Riggers tighten a pipe clamp with this hand grip, often from a ladder and sometimes in gloves.

- It goes on the lower end of a steel screw. From the screw's 12 mm shoulder, a 9.9 mm spigot runs 27 mm down, with a 3 mm cross hole 20.5 mm from the shoulder.
- It must pass on 8 N m from a strong hand.
- At its highest, the shoulder is 18 mm below a cast arm. Fingers need at least 40 mm between arm and grip.
- It may sweep a circle of 90 mm at most, as lamps hang close together.
- It should be light and dull black, with no sharp edges, and survive being dropped.
- 3,000 are needed a year.

An 80 mm cross bar uses most of the allowed circle and keeps the hand force low: 8 N m is 100 N at each end. It is gravity die cast in A356 and powder coated.

The bar is 20 mm high, about 27 mm wide in the middle and 14 mm at its rounded ends. A 30 mm hub sets it below the shaft's shoulder, which gives about 48 mm for the fingers under the arm. The die parts on the bar's middle plane; bar and hub have 3° of draft, and the edges are rounded.

The bore is 10 mm, 28 mm deep. A 3 mm grooved pin crosses it 20 mm from the hub's face. The face therefore stays 0.5 mm off the shoulder and the holes can line up. In the pin, 8 N m gives 808 N on each of two sections, or 114 MPa. The hub is about 23 mm across there, so a 22 mm pin does not stand out.

The model, in FreeCAD:

```python
"""T-knob."""

from math import degrees, radians, tan

import FreeCAD as App
import Part
from FreeCAD import Vector

EDGE_R = 2.5
T_HUB_D = 21
T_HUB_L = 30
T_SPAN = 80
T_WIDE = 27
T_END = 14
T_HIGH = 20
T_CROWN = 2
T_PIN_Z = 20
T_BORE, T_BORE_L = 10, 28
KNOB_DRAFT, PIN_D = 3, 3

Z_AXIS = Vector(0, 0, 1)


def cross_hole(z):
    return Part.makeCylinder(PIN_D / 2, T_WIDE, Vector(-T_WIDE / 2, 0, z), Vector(1, 0, 0))


def hub(d, length):
    """A knob's hub, from its face at z = 0 down into the grip."""
    cone = Part.makeCone(
        d / 2 + length * tan(radians(KNOB_DRAFT)), d / 2, length, Vector(0, 0, -length)
    )
    top = max(cone.Faces, key=lambda f: f.CenterOfMass.z)
    return cone.makeFillet(1.5, top.Edges)


T_PARTING = -T_HUB_L - T_HIGH / 2


def drafted_prism(corners, radii, height):
    """A prism on rounded, counter-clockwise corners, narrowing upwards by the draft."""
    points = [Vector(x, y, 0) for x, y in corners]
    inset = height * tan(radians(KNOB_DRAFT))
    rise = Vector(0, 0, height)
    faces = []
    flanks = []

    # conical corners
    for i, (point, r) in enumerate(zip(points, radii)):
        before = (point - points[i - 1]).normalize()
        after = (points[(i + 1) % len(points)] - point).normalize()
        turn = before.getAngle(after)
        setback = r * tan(turn / 2)
        out_before = before.cross(Z_AXIS)
        out_after = after.cross(Z_AXIS)
        start = point - before * setback
        end = point + after * setback
        start_top = start - out_before * inset + rise
        end_top = end - out_after * inset + rise
        slant = Part.LineSegment(start, start_top).toShape()
        faces.append(slant.revolve(start - out_before * r, Z_AXIS, degrees(turn)))
        flanks.append((start, start_top, end, end_top))

    # flat sides between the corners
    for i, (_, _, end, end_top) in enumerate(flanks):
        start, start_top = flanks[(i + 1) % len(flanks)][:2]
        faces.append(Part.Face(Part.makePolygon([end, start, start_top, end_top, end])))

    # bottom and top
    caps = []
    for z in (0, height):
        rim = [
            e for f in faces for e in f.Edges if all(abs(v.Z - z) < 1e-6 for v in e.Vertexes)
        ]
        caps.append(Part.Face(Part.Wire(Part.sortEdges(rim)[0])))

    return Part.Solid(Part.Shell(faces + caps))


def t_knob_blank():
    half = T_SPAN / 2
    side = [(half, T_END / 2), (0, T_WIDE / 2 + 2.5), (-half, T_END / 2)]
    corners = side + [(-x, -y) for x, y in side]
    radii = [T_END / 2 - 0.2 if x else 100 for x, y in corners]
    crown = half**2 / (2 * T_CROWN)
    crown_cylinder = Part.makeCylinder(
        crown, 2 * T_WIDE, Vector(0, -T_WIDE, T_HIGH / 2 - crown), Vector(0, 1, 0)
    )
    bar = drafted_prism(corners, radii, T_HIGH).common(crown_cylinder)
    top = max(bar.Faces, key=lambda f: f.CenterOfMass.z)
    bar = bar.makeFillet(EDGE_R, top.Edges)
    bar = bar.fuse(bar.mirror(Vector(0, 0, 0), Z_AXIS))
    return bar.translated(Vector(0, 0, T_PARTING)).fuse(hub(T_HUB_D, T_HUB_L + 3))


blank = t_knob_blank()
d = T_BORE
depth = T_BORE_L
pin_z = T_PIN_Z

bore = Part.makeCylinder(d / 2, depth, Vector(0, 0, -depth))

result = blank.cut(bore).cut(cross_hole(-pin_z))
Part.show(result)
```
